Each gripper has two sliding jaws: 100,000 a year. Datum: underside of the foot, below the post's centre; x outward, z up.
- Post, for existing fingers: 8 x 10 mm (+0/-0.05) once plated, 20 mm high, tip at z = 27.1, M4 threads along x at 5 and 14 mm from the tip.
- Guide: a channel 11.6 mm wide; 2.381 mm loose balls at y = ±5.4, z = 2.2. Travel is 5.5 mm and the balls roll half of that.
- Drive: a 3.96 mm ball tip enters from below at x = -2.2, its centre between z = 1.2 and 1.6, its crown up to z = 3.0.
- Ends: 0.6 mm plates, each on two M2 screws at y = ±2.3, z = 3.5. The foot must stay within x = -11.4 and 9.0.

Grip is up to 110 N at z = 26.3, plus, at rest, 147 N vertically, 1.32 N m in pitch and yaw and 2.65 N m in roll.

The grip tips the jaw about its foot, so the foot takes nearly all the length there is: 20.3 mm. Seven balls a row fill 16.7 mm and leave 3.6 mm for the 2.8 mm they roll. Eight would leave 1.25 mm and skid.

An upside-down T with a slim post wastes metal if cut from bar, so it is investment cast in 16MnCr5. The foot is case-hardened for the balls, its gothic raceways form-ground. The post is ground to 7.96 x 9.96 mm, which leaves room for nickel.

The post is stressed most at the lower M4 hole: 110 N x 13.2 mm on a 5.96 x 7.96 mm section gives 23 MPa. At rest, pitch can add 21 MPa, roll 22 and the vertical load 3, so a corner there sees 69 MPa; yaw's twist adds little. 16MnCr5 bears that easily, even unhardened. A 0.8 mm radius eases its root.

The drive socket is a plain 4 mm hole, 4 mm deep, with a wide lead-in. The tip can rise and fall in it as its lever swings. It leaves 2.1 mm of steel to each raceway.

The model, in OpenSCAD:

```openscad
// Jaw.

$fn = 96;

M2 = [2, 0.4, 2.6];
M4 = [4, 0.7, 4.7];
DRILL_POINT = 140;
TAP_LEAD = 2;  // pitches past a blind hole's full thread: the bottoming tap's lead,
TAP_ROOM = 1.6;  // then core hole
LEAD_IN = 0.3;
EDGE = 0.2;
BODY_H = 53;
PIVOT_X = 13;
LEAN = 15;  // of the levers, jaws closed
TIP_ARM = 12.5;
TIP_X = PIVOT_X - TIP_ARM * sin(LEAN);
TIP_D = 4;
CHANNEL_FLOOR = 4.4;
BALL_D = 2.381;
RACE_Y = 5.4;
RACE_Z = 7.1;
JAW_MOUTH_D = BALL_D + 2 * LEAD_IN;
RACE_R = 0.53 * BALL_D;  // gothic arch, four-point contact
CONTACT_ANGLE = 45;
ARCH_BACK = (RACE_R - BALL_D / 2) * cos(CONTACT_ANGLE);  // from the ball's centre to a flank's, away from the root
ARCH_SHIFT = (RACE_R - BALL_D / 2) * sin(CONTACT_ANGLE);  // and toward the other flank
ROOT_D = 1;  // a groove along the root clears the balls and holds grease
ROOT_GAP = 0.1;
ROOT_AT = (BALL_D - ROOT_D) / 2 + ROOT_GAP;
OVERALL_H = 85;
CLOSED_GAP = 16;
POST_W = 8;
JAW_T = 10;
POST_FLAT = 20;
POST_ROOT_R = 0.8;
JAW_EDGE = 0.4;
POST_UNDER = 0.04;  // room for the nickel: the plated post, which locates the user's finger, is 8 x 10, both +0/-0.05
POST_GROUND_W = POST_W - POST_UNDER;
JAW_GROUND_T = JAW_T - POST_UNDER;
FINGER_HOLES = [5, 14];  // M4, from the tip
FOOT_L = 20.3;
FOOT_LIFT = 0.5;
SOCKET_DEEP = 4;
SOCKET_LEAD = 0.6;
SOCKET_R = 0.5;
PLATE_T = 0.6;
PLATE_SCREW_PITCH = 4.6;
PLATE_SCREW_Z = 3.5;
PLATE_SCREW_L = 4;
PLATE_THREAD_DEEP = PLATE_SCREW_L - PLATE_T + 2 * M2[1];  // full thread to two pitches past the screw's tip
JAW_X = (CLOSED_GAP + POST_W) / 2;
JAW_Z = BODY_H + CHANNEL_FLOOR + FOOT_LIFT;
JAW_H = OVERALL_H - JAW_Z;
FOOT_H = JAW_H - POST_FLAT - POST_ROOT_R;
FOOT_IN = PLATE_T - JAW_X;
FOOT_OUT = FOOT_IN + FOOT_L;
FOOT_ENDS = [[-1, FOOT_IN], [1, FOOT_OUT]];
SOCKET_X = TIP_X - JAW_X;
JAW_RACE_Z = BODY_H + RACE_Z - JAW_Z;
eps = 0.01;

function point_length(d) = d / 2 / tan(DRILL_POINT / 2);

// A solid of revolution about Z from [diameter, z] corners.
module turned(outline) {
    rotate_extrude()
        polygon([for (p = outline) [p[0] / 2, p[1]]]);
}

// How far the tap's tip goes to leave so much full thread.
function tap_depth(thread, full) = full + TAP_LEAD * thread[1];

// Countersink, thread with its run-out, core hole and drill point, down from z = 0.
module tapped_hole(thread, full) {
    d = thread[0];
    pitch = thread[1];
    sink = thread[2];
    deep = tap_depth(thread, full);
    core = d - pitch;
    floor_z = deep + TAP_ROOM * pitch;
    turned([
        [0, eps], [sink + 2 * eps, eps], [d, (d - sink) / 2], [d, -deep],
        [core, -deep], [core, -floor_z], [0, -floor_z - point_length(core)]
    ]);
}

// A bore along Z, centred, with a 90 degree countersink at both ends.
module through_hole(d, sink, length) {
    end = length / 2;
    lead = (sink - d) / 2;
    turned([
        [0, -end - eps], [sink + 2 * eps, -end - eps], [d, -end + lead],
        [d, end - lead], [sink + 2 * eps, end + eps], [0, end + eps]
    ]);
}

// Gothic arch about a ball's centre, its root toward side: each hollow flank touches the ball at the contact angle.
module raceway(side) {
    intersection() {
        translate([-side * ARCH_BACK, -ARCH_SHIFT]) circle(RACE_R);
        translate([-side * ARCH_BACK, ARCH_SHIFT]) circle(RACE_R);
    }
    translate([side * ROOT_AT, 0]) circle(ROOT_D / 2);
}

module foot_outline() {
    polygon([
        [FOOT_IN, 0], [FOOT_OUT, 0],
        [FOOT_OUT, FOOT_H - JAW_EDGE], [FOOT_OUT - JAW_EDGE, FOOT_H],
        [FOOT_IN + JAW_EDGE, FOOT_H], [FOOT_IN, FOOT_H - JAW_EDGE]
    ]);
}

module post_outline() {
    hull() {
        translate([-POST_GROUND_W / 2, 0])
            square([POST_GROUND_W, JAW_H - JAW_EDGE]);
        for (side = [-1, 1])
            translate([side * (POST_GROUND_W / 2 - JAW_EDGE), JAW_H - JAW_EDGE])
                circle(JAW_EDGE);
    }
}

// A convex outline, upright, as thick as the jaw, with chamfered edges front and back.
module chamfered_slab() {
    rotate([90, 0, 0])
        hull() {
            linear_extrude(JAW_GROUND_T - 2 * EDGE, center = true)
                children();
            linear_extrude(JAW_GROUND_T, center = true)
                offset(delta = -EDGE) children();
        }
}

// Fillet between the post's +x side and the foot; the chamfer follows it.
module post_root() {
    translate([POST_GROUND_W / 2 + POST_ROOT_R, 0, FOOT_H + POST_ROOT_R])
        difference() {
            translate([-2 * POST_ROOT_R, -JAW_GROUND_T / 2, -2 * POST_ROOT_R])
                cube([2 * POST_ROOT_R, JAW_GROUND_T, 2 * POST_ROOT_R]);
            rotate([90, 0, 0])
                through_hole(2 * POST_ROOT_R, 2 * (POST_ROOT_R + EDGE), JAW_GROUND_T);
        }
}

// Socket for the lever's tip, up from z = 0
module socket() {
    turned(concat(
        [[0, -eps], [TIP_D + 2 * SOCKET_LEAD + 2 * eps, -eps], [TIP_D, SOCKET_LEAD]],
        [for (a = [0 : 3.75 : 90])
            [TIP_D - 2 * SOCKET_R * (1 - cos(a)), SOCKET_DEEP - SOCKET_R * (1 - sin(a))]],
        [[0, SOCKET_DEEP]]
    ));
}

difference() {
    // The inverted T
    union() {
        chamfered_slab() foot_outline();
        chamfered_slab() post_outline();
        post_root();
        mirror([1, 0, 0]) post_root();
    }

    // Raceways, with a lead-in for the balls at each end
    for (side = [-1, 1]) {
        translate([FOOT_IN - eps, side * RACE_Y, JAW_RACE_Z])
            rotate([90, 0, 90])
                linear_extrude(FOOT_L + 2 * eps)
                    raceway(-side);
        for (end = FOOT_ENDS)
            translate([end[1], side * RACE_Y, JAW_RACE_Z])
                rotate([0, end[0] * 90, 0])
                    translate([0, 0, -JAW_MOUTH_D / 2])
                        cylinder(h = JAW_MOUTH_D / 2 + eps, r1 = 0, r2 = JAW_MOUTH_D / 2 + eps);
    }

    translate([SOCKET_X, 0, 0]) socket();

    // Finger threads, ISO metric M4 x 0.7, and the threads for the stop plates
    for (down = FINGER_HOLES)
        translate([0, 0, JAW_H - down])
            rotate([0, 90, 0])
                through_hole(M4[0], M4[2], POST_GROUND_W);
    for (end = FOOT_ENDS, j = [-1, 1])
        translate([end[1], j * PLATE_SCREW_PITCH / 2, PLATE_SCREW_Z])
            rotate([0, end[0] * 90, 0])
                tapped_hole(M2, PLATE_THREAD_DEEP);
}
```
